- Tilting wrist housing of a welding robot, between prongs 132 mm apart; a torch cable passes its 50 mm middle.
- Datum: tilt axis (y) crossing tool axis (z, up); mm.
- Far side: reducer output, 59 across, face y 59, eight M4 on a 28 circle; 8×16×5 bearing behind; at zero tilt a 6 mm gauge key stands in the ear's front edge, z −9.
- Near side: 30×42×7 bearing from y −64.5; 6 mm stop dowel at x −14.4, z 30.8, tip y −60, travel −47° to 182° (forward positive).
- Below: 100×116×8 bearing, top z −79; reducer's turning ring, 110 across, from there to z −69; its fixed ring, 110 across, face z −58.5, six M3 on a 92 circle; 60×75×7 bearing to z −51; 72 mm gear to z −44; 54×64×5 seal from z −43, on a turning tube that ends at z −36.2; retainer, z −89, with a 2 mm spigot up to the large bearing, four M4 on a 96 square.
- Tool drive: mitre gears, apex y −46; 5×11×5 pilot bearing from y −33.5; upright shaft in 8×19×6 and 10×19×5 bearings, from z −16.5 down, with a spacer between them that an M4 set screw holds from the near face, z −29.
- Peaks: 43 N m tilt, 30 N m tool.
- Greased; 400 yearly.

This housing rides at the arm's end, so it should be light, yet it holds bearings on two crossing axes. A sand casting in A356, aged to T6, gives the shape with little metal, and milling gives the seats.

Everything on the tool axis is bored from below in steps that shrink upward, from the 116 mm bearing to the 50 mm cable bore. One clamping can cut them all, which keeps bearing, reducer and seal in line. The ring is 126 mm across and leaves 5 mm round the large bearing. Beside the bore for the upright shaft's pinion, on the near side, its wall is only 4 mm. The retainer's screws stand in four corners outside it.

The near ear is 36.5 mm deep, because the mitre gears and their pilot bearing sit inside it. The far ear needs only 15 mm. Its M4 holes end blind, so grease stays in. At peak torque each of those screws holds 43 / 0.014 / 8 ≈ 380 N by friction.

A curved groove in the near face takes the stop dowel. A port above and two plugged outlets serve the grease.

The part in build123d (millimetres):

```python
"""Wrist body."""

import math
from collections import namedtuple
from functools import cache
from build123d import *

FRONT, BACK, FAR, NEAR, UP, DOWN = (Vector(v) for v in ((1, 0, 0), (-1, 0, 0), (0, 1, 0), (0, -1, 0), (0, 0, 1), (0, 0, -1)))
RANGES = {"J1": (-170, 170), "J2": (-90, 155), "J3": (-140, 100), "J4": (-150, 150), "J5": (-45, 180), "J6": (-200, 200)}
OVERRUN = {"J1": (2, 2), "J2": (1, 3), "J3": (3, 3), "J5": (2, 2)}
Stop = namedtuple("Stop", "radius angle peg buffer")
STOPS = {"J1": Stop(123, 0, 16, 22), "J5": Stop(34, 115, 6, 7)}
J5_PEG_END = -60
ZERO_GAUGE = 6
J5_ZERO_Z = -9
STOCK = 3  # height of the cut above the grease port; the casting has 2 to take off its outer faces
DRAFT = 1
LEAD_IN = 0.5
SEAT_PRESS = 0.015
SEAT_SLIP = 0.01
END_FLOAT = 0.3  # beside the second bearing of a shaft
SUPPORT_PRESS = 0.03
RING_CONE = 18
RING_CONE_ROUND = 0.3
PITCH = {2.5: 0.45, 3: 0.5, 4: 0.7, 5: 0.8, 6: 1, 8: 1.25, 10: 1.5, 12: 1.75, 14: 2, 16: 2}
RUN_OUT, REAM_SHORT = 3, 0.6  # pitches of drilled hole under a thread; drilled hole under a reamer
PORT, PORT_PITCH, PORT_THREAD = 10, 1, 8  # grease ports, DIN 906 M10 x 1
J6_MODULE = 1
J6_GEAR_TEETH = 70
J6_PINION_TEETH = 22
J5_OUTPUT = 59
J5_OUTPUT_FACE = 59
J5_OUTPUT_CIRCLE = 28
SHIM = 0.5
RING_RADIUS = 63
RING_TOP = -34
RING_UNDER = -89
RING_SCREWS = 96
CABLE_BORE = 50
NEAR_EAR, FAR_EAR, NEAR_EAR_RADIUS, FAR_EAR_RADIUS = (-64.5, -28), (47, 62), 40, 49
EAR_HOLE, RIB_PLUG, RING_PLUG_ANGLE, RING_PLUG_Z = (41, -8), Vector(48, -33, -17), -22, -52
J6_SHAFT_Y = -J6_MODULE * (J6_GEAR_TEETH + J6_PINION_TEETH) / 2
J6_BEARING = (100, 116, 8)
J5_BEARING = (30, 42, 7)
SHAFT_BEARING = (8, 16, 5)
UPPER_BEARING = (8, 19, 6)
PILOT_BEARING = (5, 11, 5)
PILOT_AT = -12.5
MITRE_ROOM = 31
PINION_BORE = 25
TUBE_SEAL = (54, 64, 5)
J6_RING = 110
J6_RING_THICK = 10
J6_RING_GAP = 0.5
J6_CIRCLE = 92
GENERATOR_BEARING = (60, 75, 7)
J6_BEARING_Z = -87
J6_GEAR_HUB = 1
J6_GEAR_WIDTH = 6
J6_GEAR_ROOM = 73
J6_OUTPUT_Z = J6_BEARING_Z + J6_BEARING[2]
J6_SEAT = J6_OUTPUT_Z + 2 * J6_RING_THICK + J6_RING_GAP
J6_GEAR_Z = J6_SEAT + J6_RING_GAP + GENERATOR_BEARING[2]
J6_ROOM_TOP = J6_GEAR_Z + J6_GEAR_HUB + J6_GEAR_WIDTH + 1
WRIST_TUBE_TOP = -36.2
PINION_ROOM_TOP = -41
RING_NIP = 0.15  # the retainer's spigot is so much longer than the room under the large bearing, so that the screws clamp its outer ring
MITRE_BACK = 16
SPACER_SCREW_Z = -29
Cut = namedtuple("Cut", "kind up points size depth extra", defaults=[0])


def frame(point, up):
    return Plane(origin=point, x_dir=FAR if abs(up.X) > 0.99 else FRONT - up * up.X, z_dir=up)


def side(y):
    """The plane of the arm's side view at y; it looks to the near side."""
    return frame((0, y, 0), NEAR)


def spaced(count, start=0):
    return [start + 360 * k / count for k in range(count)]


def polar(radius, angle):
    return radius * math.cos(math.radians(angle)), radius * math.sin(math.radians(angle))


def spots(centre, up, points):
    return [frame(centre, up).from_local_coords(tuple(p)) for p in points]


def ring(centre, up, circle, angles):
    return spots(centre, up, [polar(circle / 2, a) for a in angles])


def corners(length, width):
    return [(u * length / 2, v * width / 2) for u, v in ((1, -1), (1, 1), (-1, 1), (-1, -1))]


def tangents(circles):
    """The straight stretches of a taut line round the circles: (start, end, direction)."""
    lines = []
    for (u0, v0, r0), (u1, v1, r1) in zip(circles, circles[1:] + circles[:1]):
        angle = math.atan2(v1 - v0, u1 - u0) + math.asin((r0 - r1) / math.hypot(u1 - u0, v1 - v0))
        way, out = Vector(math.cos(angle), math.sin(angle)), Vector(math.sin(angle), -math.cos(angle))
        lines.append((Vector(u0, v0) + out * r0, Vector(u1, v1) + out * r1, way))
    return lines


def outline(circles, grow=0):
    """The face inside a taut line round the circles."""
    lines = tangents([(u, v, r + grow) for u, v, r in circles])
    edges = []
    for (start, end, way), following in zip(lines, lines[1:] + lines[:1]):
        edges += [Edge.make_line(start, end), Edge.make_tangent_arc(end, way, following[0])]
    return Face(Wire(edges))


def oblong(u0, u1, v0, v1, radius):
    return [(u1 - radius, v0 + radius, radius), (u1 - radius, v1 - radius, radius), (u0 + radius, v1 - radius, radius), (u0 + radius, v0 + radius, radius)]


def patch(size):
    """The face of a cut: a circle, a slot or a rounded rectangle."""
    if not isinstance(size, tuple):
        return Face(Wire.make_circle(size / 2))
    length, width, radius = size
    if 2 * radius == min(length, width):
        return outline([(length / 2 - radius, width / 2 - radius, radius), (radius - length / 2, radius - width / 2, radius)])
    return outline(oblong(-length / 2, length / 2, -width / 2, width / 2, radius))


def rod(start, way, diameter, length):
    return Solid.make_cylinder(diameter / 2, length, frame(start, way))


def turned(profile):
    """A body of revolution about z from (diameter, z) corners."""
    return Solid.revolve(Face(Wire.make_polygon([(d / 2, 0, z) for d, z in profile])), 360, Axis.Z)


def pitch_of(cut):
    return PORT_PITCH if cut.kind == "port" else PITCH[cut.size]


def drilled_depth(cut):
    return cut.extra or cut.depth + RUN_OUT * pitch_of(cut)


def cone_section(cut):
    """Half the section of an O-ring's lead-in, in the plane of radius and height above the bore's mouth."""
    radius, mouth = cut.size / 2, cut.size / 2 + cut.depth * math.tan(math.radians(RING_CONE))
    under, rim = -cut.depth - LEAD_IN, mouth + LEAD_IN
    section = Face(Wire.make_polygon([(0, under), (radius, under), (radius, -cut.depth), (mouth, 0), (rim, 0), (rim, LEAD_IN), (0, LEAD_IN)]))
    return section.fillet_2d(RING_CONE_ROUND, [v for v in section.vertices() if v.Y > under and 0 < v.X < rim])


def cutter(cut):
    d, depth = cut.size, cut.depth
    if cut.kind == "slot":
        mouth = Solid.extrude(Pos(0, 0, -LEAD_IN) * outline([(way * (d[0] - d[1]) / 2, 0, d[2]) for way in (1, -1)], LEAD_IN), UP * 2 * LEAD_IN)
        return (Solid.extrude(patch(d), DOWN * depth) + mouth.chamfer(LEAD_IN, None, lying(mouth.edges(), UP, -LEAD_IN))).rotate(Axis.Z, cut.extra)
    if cut.kind == "cone":
        return Solid.revolve(Plane.XZ * cone_section(cut), 360, Axis.Z)
    if cut.kind in ("face", "pad", "pocket"):
        return Solid.extrude(patch(d), (0, 0, -depth if cut.kind == "pocket" else depth)).rotate(Axis.Z, cut.extra * isinstance(d, tuple))
    if cut.kind == "around":
        return Solid.extrude(Face(Wire.make_circle(cut.extra / 2), [(outline(d) if isinstance(d, list) else patch(d)).outer_wire()]), (0, 0, -depth))
    if cut.kind in ("tap", "port"):
        core, bottom = d - pitch_of(cut), -drilled_depth(cut)
        return turned([(0, 0), (d, 0), (d, -depth), (core, -depth), (core, bottom), (0, bottom)])
    if cut.kind == "ream":
        return turned([(0, 0), (d, 0), (d, -depth), (d - 0.2, -depth), (d - 0.2, -depth - REAM_SHORT), (0, -depth - REAM_SHORT)])
    if cut.kind == "channel":
        circle, width, start, end = d
        if end - start == 360:
            return sleeve(circle - width, circle + width, -depth, 0)
        outer, inner = ([polar((circle + way * width) / 2, a) for a in (start, (start + end) / 2, end)[::way]] for way in (1, -1))
        edges = [Edge.make_three_point_arc(*outer), Edge.make_tangent_arc(outer[-1], radial(end + 90), inner[0]),
                 Edge.make_three_point_arc(*inner), Edge.make_tangent_arc(inner[-1], radial(start - 90), outer[0])]
        return Solid.extrude(Face(Wire(edges)), (0, 0, -depth))
    if cut.kind == "vees":
        start, end, angles = d
        section = [(start, 0, -depth), (start, depth, 0), (start, -depth, 0)]
        run_out = Solid.revolve(Face(Wire.make_polygon([*section[:2], (start, 0, 0)])), 180, Axis((start, 0, 0), UP))
        return Compound([(Solid.extrude(Face(Wire.make_polygon(section)), FRONT * (end - start)) + run_out).rotate(Axis.Z, a) for a in angles])
    edge = LEAD_IN if cut.kind == "seat" else (cut.extra - d) / 2 if cut.kind == "drill" and cut.extra else 0
    return turned([(0, 0), *([(d + 2 * edge, 0)] if edge else []), (d, -edge), (d, -depth), (0, -depth)])


def cutters(cut):
    if cut.kind == "bevel":
        start, end = cut.points
        return [Solid.extrude(Face(Wire.make_polygon([start + way * cut.size for way in (cut.up, cut.extra, -cut.up, -cut.extra)])), end - start)]
    if cut.kind == "slit":
        plane = frame(cut.points[0], cut.up)
        return [slab(plane, outline([(p.X, p.Y, cut.size / 2) for p in map(plane.to_local_coords, cut.points)]), -cut.depth)]
    return [frame(p, cut.up).location * cutter(cut) for p in cut.points]


def machine(cuts):
    """Takes the listed features out of the part being built: faces first, then bores, then holes."""
    for kinds in (("face", "around", "bevel"), ("pad", "pocket"), ("bore",), ("seat", "slot"), ("drill", "ream"), ("tap", "port"), ("channel", "vees", "slit", "cone")):
        tools = [tool for cut in cuts.values() if cut.kind in kinds for tool in cutters(cut)]
        if tools:
            add(tools, mode=Mode.SUBTRACT)


def lying(edges, axis, level):
    """The edges that lie flat at that level of the axis."""
    return ShapeList(e for e in edges if all(abs((e @ t).dot(axis) - level) < 0.01 for t in (0, 0.3, 0.7, 1)))


def block(x0, x1, y0, y1, z0, z1, radius=0):
    box = Solid.make_box(x1 - x0, y1 - y0, z1 - z0, Plane((x0, y0, z0)))
    return box.fillet(radius, box.edges()) if radius else box


def slab(plane, face, height, radius=0, taper=0):
    """A prism on the plane, with its far edge rounded."""
    body = Solid.extrude_taper(plane * face, plane.z_dir * height, taper) if taper else Solid.extrude(plane * face, plane.z_dir * height)
    return body.fillet(radius, lying(body.edges(), plane.z_dir, plane.origin.dot(plane.z_dir) + height)) if radius else body


def on_side(y, points):
    return spots((0, y, 0), NEAR, points)


def radial(angle):
    return Vector(polar(1, angle))


def stop_angles(joint):
    (low, high), (under, over) = RANGES[joint], OVERRUN[joint]
    return low - under, high + over


def sleeve(bore, outside, start, end):
    return turned([(bore, start), (outside, start), (outside, end), (bore, end)])


RING_SHAPE = [c for a, corner in zip(spaced(4, -90), corners(RING_SCREWS, RING_SCREWS)) for c in ((*polar(1, a), RING_RADIUS - 1), (*corner, 10))]
RING_PLUG = radial(RING_PLUG_ANGLE) * (RING_RADIUS + 1) + UP * RING_PLUG_Z


def wrist_ear(faces, radius, inner):
    shape = outline([(0, 0, radius), (-30, -50, 10), (30, -50, 10)])
    outer = faces[0] - 2 if inner == faces[1] else faces[1] + 2
    return slab(side(outer), shape, outer - inner, 4)


@cache
def wrist_casting():
    with BuildPart() as casting:
        add(slab(Plane.XY.offset(RING_UNDER - 2), outline(RING_SHAPE), 39, 6, DRAFT))
        add(turned([(0, -60), (112, -60), (112, -51), (100, -43), (88, -39), (68, RING_TOP), (0, RING_TOP)]))
        add(wrist_ear(NEAR_EAR, NEAR_EAR_RADIUS, NEAR_EAR[1]))
        add(wrist_ear(FAR_EAR, FAR_EAR_RADIUS, FAR_EAR[0]))
        add([block(30, RIB_PLUG.X, -40, -26, -56, -10, 3), slab(frame(RING_PLUG - radial(RING_PLUG_ANGLE) * 20, radial(RING_PLUG_ANGLE)), patch(16), 20, 2)])  # bosses of the grease outlets
        add(slab(frame(FAR * NEAR_EAR[1], FAR), patch(22), 2.5, taper=30))  # behind the pilot bearing
        add(rod((0, J6_SHAFT_Y, 30), UP, 20, NEAR_EAR_RADIUS - 26))
        add(turned([(0, -95), (J6_RING - 5, -95), (J6_RING - 5, J6_SEAT - 3), (CABLE_BORE - 4, J6_SEAT - 3), (CABLE_BORE - 4, RING_TOP + 1), (0, RING_TOP + 1)]), mode=Mode.SUBTRACT)
    return casting.part


WRIST_UNDER = UP * (RING_UNDER + RING_NIP)
GROOVE_PLAY = math.degrees((STOPS["J5"].buffer - STOPS["J5"].peg) / 2 / STOPS["J5"].radius)
J5_GROOVE = [STOPS["J5"].angle - a + math.copysign(GROOVE_PLAY, a) for a in stop_angles("J5")[::-1]]
WRIST_CUTS = {
    "underside": Cut("face", DOWN, [WRIST_UNDER], (132, 132, 5), 2 + RING_NIP),
    "bearing seat": Cut("seat", DOWN, [WRIST_UNDER], J6_BEARING[1], J6_OUTPUT_Z - WRIST_UNDER.Z, J6_RING - 8),
    "output room": Cut("bore", DOWN, [UP * J6_OUTPUT_Z], J6_RING + 2, J6_RING_THICK + J6_RING_GAP, J6_RING - 8),
    "reducer seat": Cut("seat", DOWN, [UP * (J6_SEAT - J6_RING_THICK)], J6_RING, J6_RING_THICK, CABLE_BORE - 6),
    "generator seat": Cut("seat", DOWN, [UP * J6_SEAT], GENERATOR_BEARING[1] + SEAT_SLIP, J6_GEAR_Z - J6_SEAT + END_FLOAT / 2, CABLE_BORE - 6),
    "gear room": Cut("bore", DOWN, [UP * J6_GEAR_Z], J6_GEAR_ROOM, J6_ROOM_TOP - J6_GEAR_Z, CABLE_BORE - 6),
    "seal seat": Cut("seat", DOWN, [UP * J6_ROOM_TOP], TUBE_SEAL[1], TUBE_SEAL[2], CABLE_BORE - 6),
    "tube room": Cut("bore", DOWN, [UP * J6_ROOM_TOP], TUBE_SEAL[0] + 1, WRIST_TUBE_TOP - J6_ROOM_TOP + 0.4, CABLE_BORE - 6),
    "cable bore": Cut("bore", DOWN, [UP * J6_ROOM_TOP], CABLE_BORE, RING_TOP - J6_ROOM_TOP + 1, CABLE_BORE - 6),
    "pinion room": Cut("bore", DOWN, [Vector(0, J6_SHAFT_Y, RING_UNDER)], PINION_BORE, PINION_ROOM_TOP - RING_UNDER),
    "shaft seat": Cut("seat", DOWN, [Vector(0, J6_SHAFT_Y, PINION_ROOM_TOP)], UPPER_BEARING[1] + SEAT_SLIP, -PINION_ROOM_TOP - MITRE_BACK - SHIM),
    "mitre counterbore": Cut("drill", DOWN, [Vector(0, J6_SHAFT_Y, -MITRE_BACK - SHIM)], 16.5, 6),
    "reducer threads": Cut("tap", DOWN, ring(UP * J6_SEAT, DOWN, J6_CIRCLE, spaced(6)), 3, 7),
    "retainer threads": Cut("tap", DOWN, spots(WRIST_UNDER, DOWN, corners(RING_SCREWS, RING_SCREWS)), 4, 9),
    "near face": Cut("face", NEAR, [Vector(0, NEAR_EAR[0], -10)], (90, 110, 5), 2),
    "support seat": Cut("seat", NEAR, [FAR * NEAR_EAR[0]], J5_BEARING[1] - SUPPORT_PRESS, J5_BEARING[2]),
    "bearing relief": Cut("bore", NEAR, [FAR * NEAR_EAR[0]], 38, J5_BEARING[2] + 0.5),
    "mitre room": Cut("bore", NEAR, [FAR * NEAR_EAR[0]], MITRE_ROOM, J6_SHAFT_Y - PILOT_AT - NEAR_EAR[0]),
    "pilot seat": Cut("seat", NEAR, [FAR * (J6_SHAFT_Y - PILOT_AT)], PILOT_BEARING[1] - SEAT_PRESS, PILOT_BEARING[2]),
    "pilot counterbore": Cut("drill", NEAR, [FAR * (J6_SHAFT_Y - PILOT_AT)], 9, PILOT_BEARING[2] + 0.5),
    "stop groove": Cut("channel", NEAR, [FAR * NEAR_EAR[0]], (2 * STOPS["J5"].radius, STOPS["J5"].buffer, *J5_GROOVE), J5_PEG_END - NEAR_EAR[0] + 1),
    "spacer thread": Cut("tap", NEAR, [Vector(0, NEAR_EAR[0], SPACER_SCREW_Z)], 4, 11),
    "far face": Cut("pad", FAR, [Vector(0, FAR_EAR[1], -4)], (112, 116, 11), 3),
    "output seat": Cut("seat", FAR, [FAR * FAR_EAR[1]], J5_OUTPUT, FAR_EAR[1] - J5_OUTPUT_FACE),
    "input seat": Cut("seat", FAR, [FAR * J5_OUTPUT_FACE], SHAFT_BEARING[1] + SEAT_SLIP, SHAFT_BEARING[2] + 2 * END_FLOAT),
    "input relief": Cut("bore", FAR, [FAR * J5_OUTPUT_FACE], 13, SHAFT_BEARING[2] + 1.5),
    "output threads": Cut("tap", FAR, ring(FAR * J5_OUTPUT_FACE, FAR, J5_OUTPUT_CIRCLE, spaced(8)), 4, 8.2, 9.6),
    "ear hole": Cut("drill", FAR, on_side(FAR_EAR[1], [EAR_HOLE]), 4, FAR_EAR[1] - FAR_EAR[0] + 1),
    "zero slot": Cut("pocket", FAR, [Vector(FAR_EAR_RADIUS + 2, FAR_EAR[1], J5_ZERO_Z)], (12, ZERO_GAUGE, 2.2), 6),
    "mitre outlet": Cut("tap", (RIB_PLUG - FAR * (RIB_PLUG.Y - 4)).normalized(), [RIB_PLUG + FRONT * 1.5], 6, 11, 38),
    "gear outlet": Cut("tap", (radial(RING_PLUG_ANGLE) + DOWN * 0.16).normalized(), [RING_PLUG + radial(RING_PLUG_ANGLE)], 6, 10, 30),
    "port seat": Cut("pad", UP, [Vector(0, J6_SHAFT_Y, NEAR_EAR_RADIUS + 2)], 24, STOCK),
    "grease port": Cut("port", UP, [Vector(0, J6_SHAFT_Y, NEAR_EAR_RADIUS + 2)], PORT, PORT_THREAD + 3, 30),
}

with BuildPart() as wrist:
    add(wrist_casting())
    machine(WRIST_CUTS)

result = wrist.part
```
